A welding torch's collision mount has to come off a robot's wrist quickly and go back in the same place. The wrist ends in a hub 80 mm across; from its front face as datum, the hub has a groove 5.2 mm wide and 77 mm across, centred 8.5 mm back, and a 4 mm dowel, 34 mm off the axis, standing out 4 mm. The heads of the hub's own six M4 screws, 7 mm wide on a 51 mm circle, also stand out 4 mm. The fixed wrist begins 18 mm back. The mount has six M5 threads on a 66 mm circle and a 26 mm cable spigot that passes back through this part. It is live with welding voltage: a 4 mm insulating disc lies between, and each screw sits in an insulating cup 12.8 mm wide and 15.5 mm long, with a 6.9 mm neck. Peak torque is 18 N m; 1,500 a year.

The part is a stepped ring, turned from 6061-T6 and anodised, 90 mm across and 42 mm long. Its rear slides 15 mm over the hub, which leaves 3 mm to the fixed wrist. Four M5 set screws go through the 5 mm wall into the hub's groove, so the torch comes off the hub with one key.

The dowel fixes the angle. At 18 N m it carries 18 / 0.034 = 530 N, or 33 MPa on the 4 by 4 mm that bears in the aluminium.

The mount is screwed on from behind, on the bench. Each cup gets a 13 mm counterbore 19 mm deep, which keeps its end 3.5 mm clear of the hub, and a 7 mm hole through the remaining 8 mm. Those two depths set the 27 mm ahead of the hub. The 46 mm bore gives the cable's spigot 10 mm all round. Behind it, a recess 60 mm wide and 5 mm deep clears the heads of the hub's screws by 1 mm.

The part in CadQuery (millimetres):

```python
"""Torch adapter, its axis along x: the hub's front face is at x = 209, and the mount lies toward +x."""

import math
import cadquery as cq

DRILL_POINT = 140


def drill_point(d):
    return d / 2 / math.tan(math.radians(DRILL_POINT / 2))


FLANGE = 200
TORCH_ADAPTER_D = 90
TORCH_ADAPTER_X = (194, 236)
TORCH_HUB_D = 80
TORCH_HUB_FACE = FLANGE + 9
TORCH_GROOVE_X = 200.5
TORCH_DOWEL = (34, 4.1, 6)  # distance from the axis, diameter, depth
CUP_SEAT = TORCH_ADAPTER_X[1] - 8

_back, _front = TORCH_ADAPTER_X
TORCH_ADAPTER = [(TORCH_HUB_D + 1, _back), (TORCH_ADAPTER_D - 2, _back), (TORCH_ADAPTER_D, _back + 1), (TORCH_ADAPTER_D, _back + 11), (TORCH_ADAPTER_D - 3, _back + 12.5),
                 (TORCH_ADAPTER_D - 3, _front), (46, _front), (46, TORCH_HUB_FACE + 5), (60, TORCH_HUB_FACE + 5), (60, TORCH_HUB_FACE),
                 (TORCH_HUB_D, TORCH_HUB_FACE), (TORCH_HUB_D, _back + 0.5)]

adapter = (
    cq.Workplane("XY")
    .polyline([(x, d / 2) for d, x in TORCH_ADAPTER])
    .close()
    .revolve(360, (0, 0, 0), (1, 0, 0))
)

# Mount holes, spot faced from the hub's side
adapter = (
    adapter.copyWorkplane(cq.Workplane("ZY", origin=(TORCH_HUB_FACE, 0, 0)))
    .polarArray(66 / 2, 0, 360, 6)
    .cboreHole(7, 13, CUP_SEAT - TORCH_HUB_FACE)
)

# Blind dowel hole with its drill point
at, d, depth = TORCH_DOWEL
dowel_hole = (
    cq.Workplane("XY", origin=(TORCH_HUB_FACE, at, 0))
    .polyline([(0, 0), (0, d / 2), (depth, d / 2), (depth + drill_point(d), 0)])
    .close()
    .revolve(360, (0, 0, 0), (1, 0, 0))
)
adapter = adapter.cut(dowel_hole)

# Set screws: each drill runs across the hub and opens both walls
for plane in ("XY", "XZ"):
    set_screws = (
        cq.Workplane(plane, origin=(TORCH_GROOVE_X, 0, 0))
        .circle(5 / 2)
        .extrude(TORCH_ADAPTER_D, both=True)
    )
    adapter = adapter.cut(set_screws)

result = adapter
```
